- Closes a gear chamber in a robot's elbow and carries the motor that drives it.
- Datum: the driven shaft's axis, at the housing's face; x points to the motor's axis, 48 mm away.
- The chamber's mouth reaches 39 mm round the shaft and 22 mm round the motor's axis.
- Housing: M6 threads at (-22, ±43) and (60, ±49); 5 mm dowels, standing 8.5 mm out of the face, at (4, -49) and (36, 49).
- The shaft's hub, 31 mm across, stands 1 mm out of the face, and a 23 mm washer on it reaches 5 mm; a 13 mm screw head reaches 13 mm.
- Motor: 80 mm square, 2.6 kg, pilot 70 x 3 mm, four M5 screws on 90 mm, pinion 25 mm across, peak 7.2 N m.
- A cover over the motor takes M5 screws at (-40, ±56) and (90, ±56).
- The chamber is filled with grease and needs an outlet here.
- 3,000 a year.

This lid sets the centre distance of a gear pair, so position matters more than strength. I cut it from 6061-T6 plate, 154 x 134 mm, and mill both faces' seats.

The shaft's screw head fixes the thickness. It needs a pocket 15 mm deep, and 5 mm of roof over it keeps the grease in: 20 mm in all. That also leaves the motor's threads blind.

One dowel fits a round hole. The other fits a slot that points at the first, so the two locate the lid without fighting over their spacing. The motor's 70 mm seat has a step for an O-ring, and a 34 mm hole lets the pinion through. Four M6 heads are sunk 7 mm, clear of the motor's flange. The grease outlet is an M10 x 1 thread on the side away from the motor. The flat joint with the housing has no O-ring, so it gets a film of flange sealant when the lid goes on.

CAD program (build123d, mm):

```python
"""J4 gear lid. The origin lies on the housing's face, 30 mm from the driven shaft's axis towards the motor's; z points out of the housing."""

import math
from collections import namedtuple
from build123d import *

LEAD = 0.5
PITCH = {3: 0.5, 4: 0.7, 5: 0.8, 6: 1, 8: 1.25, 10: 1.5, 12: 1.75, 16: 2}
CLEAR = {3: 3.4, 4: 4.5, 5: 5.5, 6: 6.6, 8: 9, 10: 11, 12: 13.5, 16: 18}
SINK = {3: 6.5, 4: 8, 5: 10, 6: 11, 8: 14, 10: 17.5, 12: 20, 16: 34}
PLUG_M = 10
PLUG_PITCH = 1
PLUG_LENGTH = 8
SQUEEZE, BED_WIDE = 0.2, 1.35  # shares of an O-ring's cord
Key = namedtuple("Key", "wide high long sunk")  # DIN 6885 A
Motor = namedtuple("Motor", "flange plate pilot spigot circle m length cap shaft reach key end_m sockets torque watts fastest brake grams")
J4_MOTOR = Motor(80, 8, 70, 3, 90, 5, 104, 20, 11, 22, Key(4, 4, 14, 2.5), 4, "axial", 2.4, 750, 6000, 3, 2600)
Gear = namedtuple("Gear", "module teeth low high")  # low and high: where the teeth lie along the piece
J4_PINION, J4_WHEEL = Gear(1, 23, 21, 35), Gear(1, 73, 3, 15)
HYPOID_OFFSET = -30
J4_LID_THICK = 20
J4_LID = (-82, 72, -67, 67)
J4_COVER_EARS = [(x, y) for x in (-70, 60) for y in (-56, 56)]
UP = (0, 0, 1)
FLIP = Rot(180, 0, 0)


def lift(z):
    return Pos(0, 0, z)


def spin(angle):
    return Rot(0, 0, angle)


def polar(r, angle):
    return r * math.cos(math.radians(angle)), r * math.sin(math.radians(angle))


def circle_of(place, d, count, start=0):
    return [place * Pos(*polar(d / 2, start + 360 * k / count)) for k in range(count)]


def spots(place, points):
    return [place * Pos(*point) for point in points]


def cord_for(bore):
    return 1.5 if bore < 100 else 2


def squeezed(cord):
    return cord * (1 - SQUEEZE)


def centres(a, b):
    return a.module * (a.teeth + b.teeth) / 2


def outline(circles):
    """The face inside a band laid anticlockwise round circles (u, v, r)."""
    pairs = list(zip(circles, [*circles[1:], circles[0]]))
    normals = [math.degrees(math.atan2(b[1] - a[1], b[0] - a[0]) - math.acos((a[2] - b[2]) / math.dist(a[:2], b[:2]))) for a, b in pairs]
    edges = []
    for k, (a, b) in enumerate(pairs):
        sweep_angle = (normals[k] - normals[k - 1]) % 360
        arc = [Vector(a[:2]) + Vector(polar(a[2], normals[k - 1] + sweep_angle * t)) for t in (0, 0.5, 1)]
        edges += [Edge.make_three_point_arc(*arc), Edge.make_line(arc[2], Vector(b[:2]) + Vector(polar(b[2], normals[k])))]
    return Face(Wire(edges))


def rounded_box(u0, u1, v0, v1, r):
    return [(u1 - r, v1 - r, r), (u0 + r, v1 - r, r), (u0 + r, v0 + r, r), (u1 - r, v0 + r, r)]


def plate_of(circles, thick):
    with BuildPart() as plate:
        extrude(outline(circles), thick, dir=UP)
    return plate.part


def revolved(points, radii=()):
    """A profile (r, z) turned about z; radii are (number of the corner, radius)."""
    with BuildPart() as body:
        with BuildSketch(Plane.XZ) as section:
            with BuildLine():
                Polyline(*points, close=True)
            make_face()
            for corner, radius in radii:
                fillet(section.vertices().sort_by_distance(points[corner])[0], radius)
        revolve(axis=Axis.Z)
    return body.part


Cut = namedtuple("Cut", "kind places size low high more", defaults=[None])  # from low to high along each place's z


def bored(place, d, deep, fit=True):
    """A bore under a face; one that fits has a lead-in."""
    return [Cut("seat" if fit else "bore", [place], d, -deep, 0)]


def o_ring_bed(place, bore):
    """A step in a face, in which the mating face squeezes an O-ring of that bore."""
    return bored(place, round(bore + 2 * BED_WIDE * cord_for(bore), 1), squeezed(cord_for(bore)), False)


def sealed_seat(place, d, deep):
    bed = squeezed(cord_for(d))
    return o_ring_bed(place, d) + bored(place * lift(-bed), d, deep - bed)


def pocket(place, circles, low, high):
    return [Cut("pocket", [place], circles, low, high)]


def drilled(places, d, deep):
    return [Cut("drill", places, d, -deep, 0)]


def reamed(places, d, deep):
    return [Cut("ream", places, d, -deep, 0)]


def tapped(places, m, deep, pitch=None):
    return [Cut("tap", places, m, -deep, 0, pitch or PITCH[m])]


def spot_faced(places, d, high):
    return [Cut("sink", places, d, 0, high)]


def screw_holes(heads, m, grip, sunk=0):
    return (spot_faced(heads, SINK[m], sunk) if sunk else []) + drilled(heads, CLEAR[m], grip + 1)


def dowel_seats(first, second):
    """Under a plate: a hole for one dowel, and for the other a slot that points at it."""
    toward = math.degrees(math.atan2(first[1] - second[1], first[0] - second[0]))
    return reamed([Pos(*first) * FLIP], 5, 9) + pocket(Pos(*second) * spin(toward) * FLIP, [(-1, 0, 2.5), (1, 0, 2.5)], -9, 0)


def grease_way(place, long):
    return tapped([place], PLUG_M, PLUG_LENGTH + 2, PLUG_PITCH) + drilled([place], 8, long)


def core_hole(cut):
    """Diameter and end of the drilled hole under a thread or a reamed hole."""
    if cut.kind == "tap":
        return round(cut.size - cut.more, 2), cut.low - 2 * cut.more
    return (round(cut.size - 0.2, 1), cut.low - 1) if cut.kind == "ream" else (cut.size, cut.low)


def cutter(cut):
    if cut.kind == "pocket":
        return Solid.extrude(lift(cut.low) * outline(cut.size), (0, 0, cut.high - cut.low))
    r = cut.size / 2
    if cut.kind == "seat":
        return revolved([(0, cut.low), (r, cut.low), (r, -LEAD), (r + LEAD, 0), (0, 0)])
    if cut.kind in ("face", "bore", "fit", "sink"):
        return revolved([(0, cut.low), (r, cut.low), (r, cut.high), (0, cut.high)])
    d, end = core_hole(cut)
    step = [(d / 2, cut.low), (r, cut.low)] if d < cut.size else []
    return revolved([(0, end - d / 2 * math.tan(math.radians(20))), (d / 2, end), *step, (r, 0), (0, 0)])


def motor_holes(motor, place):
    """The mouths of a motor's four tapped holes; the motor's shaft points along the place's z."""
    return circle_of(place * FLIP, motor.circle, 4, 45)


J4_MOTOR_U = HYPOID_OFFSET + centres(J4_PINION, J4_WHEEL)
J4_MOTOR_ON_LID = Pos(J4_MOTOR_U, 0, J4_LID_THICK) * FLIP * spin(90)
J4_LID_HOLES, J4_LID_DOWELS = [(-52, -43), (-52, 43), (30, -49), (30, 49)], [(-26, -49), (6, 49)]
J4_OUTLET = Pos(-61, 0, J4_LID_THICK)
J4_LID_GRIP = J4_LID_THICK - 7
J4_LID_HEADS = spots(lift(J4_LID_GRIP), J4_LID_HOLES)
J4_GEAR_LID_CUTS = (bored(Pos(HYPOID_OFFSET, 0) * FLIP, 36, 7, False) + bored(Pos(HYPOID_OFFSET, 0, 7) * FLIP, 18, 8, False)
                    + dowel_seats(*J4_LID_DOWELS)
                    + sealed_seat(J4_MOTOR_ON_LID * FLIP, J4_MOTOR.pilot, 3.5) + bored(J4_MOTOR_ON_LID * lift(3.5) * FLIP, 34, J4_LID_THICK - 3, False) + tapped(motor_holes(J4_MOTOR, J4_MOTOR_ON_LID), J4_MOTOR.m, 10)
                    + screw_holes(J4_LID_HEADS, 6, J4_LID_GRIP, 7) + tapped(spots(lift(J4_LID_THICK), J4_COVER_EARS), 5, 10) + grease_way(J4_OUTLET, J4_LID_THICK + 1))
J4_LID_OUTLINE = rounded_box(*J4_LID, 20)
blank = plate_of(J4_LID_OUTLINE, J4_LID_THICK)
cuts = J4_GEAR_LID_CUTS

with BuildPart() as part:
    add(blank)
    add([place * tool for cut, tool in zip(cuts, map(cutter, cuts)) for place in cut.places], mode=Mode.SUBTRACT)

result = part.part
```
